Near the mouth of a hot vacuum chamber, 305 square inside and 311.8 outside with 8.4 corner radii, a flange must pass the door's clamping force to the case and close the hot air space round the chamber. Its front face lies 20 behind the chamber's rim, and twelve M4 standoffs screw into it, three a side, 169 from the axis and at 0 and ±115 along each side; together they hold the chamber against 4 kN, and a sponge strip 8 wide seals on the same face next to the chamber. It also supports the chamber's walls against 0.1013 MPa at about 200 °C, with the next stiffener 164 behind the rim; insulation leaves it 371.8 of height and 376 of width, the welded chamber may be slightly out of size, and 400 are built each year.

This flange anchors the chamber, stiffens its mouth and shuts off the hot air. One flat ring of 4.76 mm stainless 304 does all three. It is laser cut, drilled and tapped, then welded on.

At 370 square it stays 0.9 inside the insulation above and below and 3 at the sides, so little air passes. The opening is 313 square, 1.2 over the chamber, so it slides on after the chamber is welded. The opening is offset by 0.6 so that the ring rests against one side wall and the weld bridges the gap at the other.

The clamp force is mild: 1,000 N a side, 13 mm out from the wall, gives 13,000 / (312 x 4.76² / 6) = 11 MPa. Vacuum matters more. The ring supports about 94 mm of wall, so the corner moment is 0.1013 x 94 x 305² / 12 = 74 N m, and the narrowest side, 27.9 wide, sees 120 MPa in bending. Yield is about 140, so the wall must help, and a proof test has to confirm it.

CAD program (build123d, mm):

```python
"""Collar."""

from build123d import *

MOUTH_SCREW_R = 169
MOUTH_SCREW_PITCH = 115
MOUTH_SCREWS = [p for s in (-MOUTH_SCREW_R, MOUTH_SCREW_R) for k in (-MOUTH_SCREW_PITCH, 0, MOUTH_SCREW_PITCH) for p in ((k, s), (s, k))]
MOUTH_SCREWS.sort(key=lambda p: p[1])
BORE = 305
WALL = 3.42
WALL_R = 5
OUT = BORE / 2 + WALL
COLLAR = 370
COLLAR_T = 4.76
FIT_UP = 1.2
CUT = Mode.SUBTRACT

with BuildPart() as collar:
    with BuildSketch():
        RectangleRounded(COLLAR, COLLAR, 10)
        with Locations((FIT_UP / 2, 0)):  # it slides on freely and is set against one side wall; the weld bridges the rest
            RectangleRounded(2 * OUT + FIT_UP, 2 * OUT + FIT_UP, WALL_R + WALL - FIT_UP, mode=CUT)
        with Locations(MOUTH_SCREWS):
            Circle(2, mode=CUT)
    extrude(amount=COLLAR_T)

result = collar.part
```
